- The rearmost piece of a slewing turret's counterweight, at least 290 kg.
- Coordinates: z across from the middle, y above ground. The turret's floor is at y = 974. The piece's front face is 1265 mm behind the slew axis.
- Four M24 × 240 bolts at z = ±160, y = 1130 and 1610, heads to the rear. After the pieces ahead, 75 mm of shank is left for this one and a 21.5 mm nut.
- Cooling air leaves through 340 × 510 mm, centred on (425, 1294).
- A cable bundle passes at (−520, 1570) and a 60 mm exhaust at (665, 1460).
- On the rear face: a camera at (0, 1560) and a stop button at (−690, 1240), each on an M8 stud 14 mm long.
- Corners within 1.57 m of the slew axis.
- 12 a year, outdoors.

Ballast wants cheap mass, so this is S235 plate, plasma-cut. A casting would need a pattern for a dozen pieces a year.

The bolts leave 75 mm for plate and nut. At 50 mm thick, the bolt ends 3.5 mm past the nut. The outline is about 1.6 m wide and 0.7 m high, with 45 mm corner radii. Less its openings that is 0.84 m² × 0.05 m × 7850 = about 330 kg. Its widest corners sweep 1.54 m. Another 90 mm on each side would take them past the limit.

The air outlet is cut to the full duct size with 40 mm corners. Cable and exhaust each get a 76 mm hole, and 32 mm of plate remains between exhaust and outlet. The bolt holes are 26 mm.

Camera and button screw into blind M8 threads 20 mm deep, so nothing has to be reached from behind. The cut edges are broken for the hand.

A sling through an opening would be caught against the piece ahead, and an M8 thread is far too small for 330 kg. So the top edge has an M16 thread 30 mm deep for a 700 kg eyebolt, in the middle of the thickness and at z = −88, above the centre of mass, which the air outlet shifts to that side. The plasma-cut edge is ground flat and square there for the eyebolt's collar. The piece ahead stands 60 mm higher, only 25 mm from the thread's axis, and the eye is 63 mm across. So a shim under its collar sets the eye along the plate, and a round sling goes through it, since a hook would strike the piece ahead. With the plate in place the eye can't be turned either, as it reaches 31.5 mm from its axis. It is therefore screwed in before the lift and stays in, ready for taking the plate off, with a tag that it bears this plate alone.

The part in FreeCAD (millimetres):

```python
"""Counterweight tail, seen from the rear: X is the brief's z, to the right, and Y the height above ground. Z points rearward from the plate's middle plane."""

from math import radians, tan
import FreeCAD as App
import Part
from FreeCAD import Vector


def grid(dx, dy, at=(0, 0)):
    return sorted({(at[0] + i * dx / 2, at[1] + j * dy / 2) for i in SIDES for j in SIDES})


SIDES = (1, -1)
HEAVY = 20
PITCHES = {3: 0.5, 4: 0.7, 6: 1, 8: 1.25, 10: 1.5, 12: 1.75, 16: 2, 20: 2.5, 24: 3}
CLEAR = {3: 3.2, 4: 4.5, 6: 6.6, 8: 9, 10: 11, 12: 13.5, 16: 17.5, 20: 22, 24: 26}
EDGE_BREAK = 0.25  # on cut edges that lie open to the hand
DECK_Y = 785
DECK = 25
RING_HEIGHT = 90
SEAT_HEIGHT = 27
RING_Y = DECK_Y + DECK + SEAT_HEIGHT
FLOOR_Y = RING_Y + RING_HEIGHT + SEAT_HEIGHT + HEAVY
TURRET_BACK = -1100
SLAB = 50
TANK_BAY = -470
HOOD_SECTION = [(710, FLOOR_Y), (895, 1110), (865, 1445), (640, 1745)]
HOOD_PROFILE = [(620, FLOOR_Y), (800, 1130), (800, 1460), (600, 1660), (0, 1765), (TURRET_BACK, 1765)]
HOOD_EDGE = 45
WEIGHT_BOLTS = grid(320, 480, (0, 1370))
REAR_CAMERA_AT, TAIL_BUTTON_AT = (0, 1560), (-690, 1240)  # the stop button is on the side away from exhaust and cooling air
ENGINE_AT = (-230, 425)
COOLER_AT = (TURRET_BACK + 60, ENGINE_AT[1])
TAIL_CABLE_WAY, TAIL_PIPE_WAY, AIR_OUTLET, AIR_OUTLET_AT = (-520, 1570), (665, 1460), (340, 510), (COOLER_AT[1], FLOOR_Y + 320)
TAIL_INSET, EYEBOLT_SIDE = 90, -88  # the eyebolt stands above the centre of mass


def round_corners(piece, radius):
    """Rounds the upright edges of a slab that lies about the middle plane."""
    return piece.makeFillet(radius, [e for e in piece.Edges if abs(e.CenterOfMass.z) < 0.001])


def drill(piece, points, d):
    """Holes right through the slab."""
    return piece.cut([Part.makeCylinder(d / 2, 2 * SLAB, Vector(x, y, -SLAB)) for x, y in points])


def break_edges(piece):
    """Chamfers the edges on both faces of a plate."""
    edges = [e for e in piece.Edges if abs(abs(e.CenterOfMass.z) - SLAB / 2) < 0.001]
    return piece.makeChamfer(EDGE_BREAK, edges)


def tap_blind(piece, places, d, depth):
    """Blind threads down -Z of each place, the tap drill running four pitches further."""
    core, floor = round(d - PITCHES[d] + 0.01, 1) / 2, depth + 4 * PITCHES[d]
    down = Vector(0, 0, -1)
    hole = Part.makeCylinder(d / 2, depth, Vector(0, 0, 0), down).multiFuse([
        Part.makeCylinder(core, floor, Vector(0, 0, 0), down),
        Part.makeCone(core, 0, core * tan(radians(31)), Vector(0, 0, -floor), down),
    ]).removeSplitter()
    return piece.cut([hole.transformed(place.toMatrix()) for place in places])


def tail_slab(inset=0):
    half = [(z - inset, y - inset * (y > 1500)) for z, y in [*HOOD_SECTION, (-TANK_BAY, HOOD_PROFILE[-1][1])]]
    points = [Vector(x, y, -SLAB / 2) for x, y in half + [(-z, y) for z, y in half[::-1]]]
    slab = Part.Face(Part.makePolygon(points + points[:1])).extrude(Vector(0, 0, SLAB))
    width, height = AIR_OUTLET
    corner = Vector(AIR_OUTLET_AT[0] - width / 2, AIR_OUTLET_AT[1] - height / 2, -SLAB / 2)
    outlet = Part.makeBox(width, height, SLAB, corner)
    return round_corners(slab, HOOD_EDGE).cut(round_corners(outlet, 40))


p = tail_slab(TAIL_INSET)
p = drill(p, [TAIL_CABLE_WAY, TAIL_PIPE_WAY], 76)
p = break_edges(p)
p = drill(p, WEIGHT_BOLTS, CLEAR[24])
p = tap_blind(p, [App.Placement(Vector(*at, SLAB / 2), App.Rotation()) for at in (REAR_CAMERA_AT, TAIL_BUTTON_AT)], 8, 20)
eyebolt = App.Placement(Vector(EYEBOLT_SIDE, HOOD_PROFILE[-1][1] - TAIL_INSET, 0), App.Rotation(Vector(1, 0, 0), -90))
p = tap_blind(p, [eyebolt], 16, 30)  # for the lifting eyebolt, in the top edge

result = p
Part.show(result)
```
